- Holds the idler wheel of a belt-driven axis and lets the belt be tightened. 120 a year.
- Datum: idler axis, upright; heights from the axis body's underside.
- Idler: 32 mm over its flanges, hub from 4.5 to 29.4 mm high, on an 8 x 32 mm steel pin.
- It stands in a channel 40 mm wide, whose floor is 5 mm high. A window 37 mm wide goes through that floor, from 26.5 mm behind the axis to 13.5 mm ahead. Nothing may hang below the underside.
- Two M4 threads in the floor, 31 mm behind the axis, ±8 mm across.
- An M4 tightening screw pulls from behind, 14.5 mm high.
- Adjustment: 4 mm each way.
- Belt pull: up to 480 N, forward.

Held at one end only, the pin would tilt and the belt would climb a flange. So this is a fork with a 4 mm cheek at each end of the hub. The lower cheek drops into the floor window and ends 0.5 mm above the underside.

It is milled from 6061 plate. The pin's hole is reamed through both cheeks before the gap is cut, which keeps them in line, and at 7.98 mm it grips the pin.

A foot 15 mm thick rests on the floor, with two slots for 4 mm of travel each way. Its rear end is tapped M4 for the tightening screw.

The 4.5 mm web is the weakest place. The upper cheek pulls 240 N at 11.5 mm above the foot: 2,760 / 88 mm³ = 31 MPa.

The model, in CadQuery:

```python
"""Y tension block. A fork that holds the idler's pin at both ends; the pin's axis is the origin."""

import cadquery as cq

PITCH = {3: 0.5, 4: 0.7, 5: 0.8, 6: 1, 8: 1.25, 16: 2}
FIT = 0.02
WIDTH, FLANGE, PIN = 20, 32, 8  # HTD 5M
FLOOR = 5
BELT_Z, BELT_PLAY, FLANGE_T = 7, 0.5, 1
HUB_PROUD, FORK_HALF, FORK_CHEEK, FORK_NOSE, FORK_FOOT, FORK_BACK = 1, 13, 4, 9, 20, (25, 15, 6, 1.5)  # the idler's fork
TAKE_UP = 4
LOCK_SLOT = 5
LOCK_Y = 8
DRAW_Z = 14.5
DRAW_SIZE, DRAW_DEPTH = 4, 15

# The end of its foot, its lock screws, the back of its web and its throat, from the idler's axis.
end, lock, web, throat = [-FLANGE / 2 - back for back in FORK_BACK]
low = BELT_Z - BELT_PLAY - FLANGE_T - HUB_PROUD
high = BELT_Z + WIDTH + BELT_PLAY + FLANGE_T + HUB_PROUD
bottom, top = low - FORK_CHEEK, high + FORK_CHEEK

shape = [
    (end, FLOOR),
    (web, FLOOR),
    (web, bottom),
    (FORK_NOSE, bottom),
    (FORK_NOSE, low),
    (throat, low),
    (throat, high),
    (FORK_NOSE, high),
    (FORK_NOSE, top),
    (web, top),
    (web, FORK_FOOT),
    (end, FORK_FOOT),
]
fork = (
    cq.Workplane("XZ")
    .polyline(shape)
    .close()
    .extrude(FORK_HALF, both=True)
    .edges("|Z and >X")
    .fillet(FORK_NOSE)
)

# the idler's pin
fork = fork.cut(cq.Workplane("XY", origin=(0, 0, bottom)).circle((PIN - FIT) / 2).extrude(top - bottom))

# the lock screws' slots
fork = fork.cut(
    cq.Workplane("XY", origin=(0, 0, FLOOR))
    .pushPoints([(lock, -LOCK_Y), (lock, LOCK_Y)])
    .slot2D(2 * TAKE_UP + LOCK_SLOT, LOCK_SLOT)
    .extrude(FORK_FOOT - FLOOR)
)

# Blind thread, drilled two and a half pitches deeper.
draw = cq.Workplane("YZ", origin=(end, 0, DRAW_Z))
pitch = PITCH[DRAW_SIZE]
fork = fork.cut(draw.circle(DRAW_SIZE / 2).extrude(DRAW_DEPTH))
fork = fork.cut(draw.circle((DRAW_SIZE - pitch) / 2).extrude(DRAW_DEPTH + 2.5 * pitch))

result = fork
```
